At both ends of a pump motor's stator the coils turn from one slot into the next. This part keeps them off the iron there. The datum is the core's end face; radii count from the motor's axis.
- Core: 47.2 mm bore and nine teeth 8 mm wide. The slots between run from 25.5 to 38 mm radius, 10 to 19.1 mm wide, corners rounded 1 mm, with mouths 2.5 mm wide.
- Film liners, 0.25 mm thick, come through the slots and are cut to suit this part.
- Coils: wound tight over each tooth by a needle that enters at the mouths. Their ends form a ring 78 mm across.
- Housing: at one end the bore beside the core is only 85 mm.
- Rotor: 46 mm across, passed through at assembly.
- Up to 384 V between wire and core; varnished; the motor is stopped at 150 °C.
- Two per motor, 40,000 a year, preferably alike.

The insulator repeats the core's outline, so wire leaving a slot meets plastic instead of the sheets' sharp edges. But wire pulled tight round a square, glass-filled edge can lose its enamel. So the outer face has a 1 mm radius along both sides of every tooth, which runs on round each slot to its mouth; the film liners come out 3 mm and lie over it, under the wire. It is injection moulded in PBT with 30% glass, which stays stiff under the pull of the coils; the V0 grade resists flame.

It is 3 mm thick, less only at the rounded edges. That keeps 3 mm of surface between a wire and the iron: in the slots the film covers 2 mm of straight wall and the first 1 mm of the rounding, and only beyond it can a wire touch the plastic. An even plate also moulds without sink marks.

The outside is 82 mm. This reaches 2 mm beyond the ring of coil ends and still leaves 1.5 mm all round in the housing's 85 mm bore. Behind the slots' corners the rim is 2.1 mm wide at its narrowest, 1.1 mm on the rounded face, and it ties the nine teeth together.

Bore and mouths equal the core's, 47.2 and 2.5 mm, so neither the rotor nor the winding needle meets a step.

The plate is flat and its outline symmetrical. One moulding therefore fits both ends, but the rounded face must point away from the core: turned over, the plate would offer the wire square edges again.

The part in build123d (millimetres):

```python
"""End insulator."""

from math import cos, radians, tan
from build123d import *

STATOR_BORE = 47.2
SLOTS = 9
TOOTH = 8
SLOT_IN = 25.5
SLOT_OUT = 38
SLOT_CORNER = 1
SLOT_MOUTH = 2.5
CUFF = 3
INSULATOR_D = 82
EDGE_R = 1  # the wire turns over this edge
CUT = Mode.SUBTRACT


def slot_half(x, inset=0):
    """Half the width of a stator slot between parallel teeth."""
    half = radians(180 / SLOTS)
    return x * tan(half) - (TOOTH / 2 + inset) / cos(half)


def slot(inset=0):
    side = [(x, slot_half(x, inset)) for x in (SLOT_OUT - inset, SLOT_IN + inset)]
    with BuildSketch() as sketch:
        Polygon(*side, *[(x, -y) for x, y in side[::-1]], align=None)
        fillet(sketch.vertices(), SLOT_CORNER - inset)
    return sketch.sketch


def lamination(d):
    with BuildSketch() as sketch:
        Circle(d / 2)
        Circle(STATOR_BORE / 2, mode=CUT)
        with PolarLocations(0, SLOTS):
            add(slot(), mode=CUT)
        with PolarLocations(SLOT_IN, SLOTS):
            Rectangle(6, SLOT_MOUTH, mode=CUT)
    return sketch.sketch


with BuildPart() as part:
    extrude(lamination(INSULATOR_D), CUFF)
    outer = part.edges().group_by(Axis.Z)[-1]  # the face away from the core
    fillet([e for e in outer if SLOT_IN < e.center().length < SLOT_OUT + SLOT_CORNER], EDGE_R)  # round each slot, up to its mouth

result = part.part
```
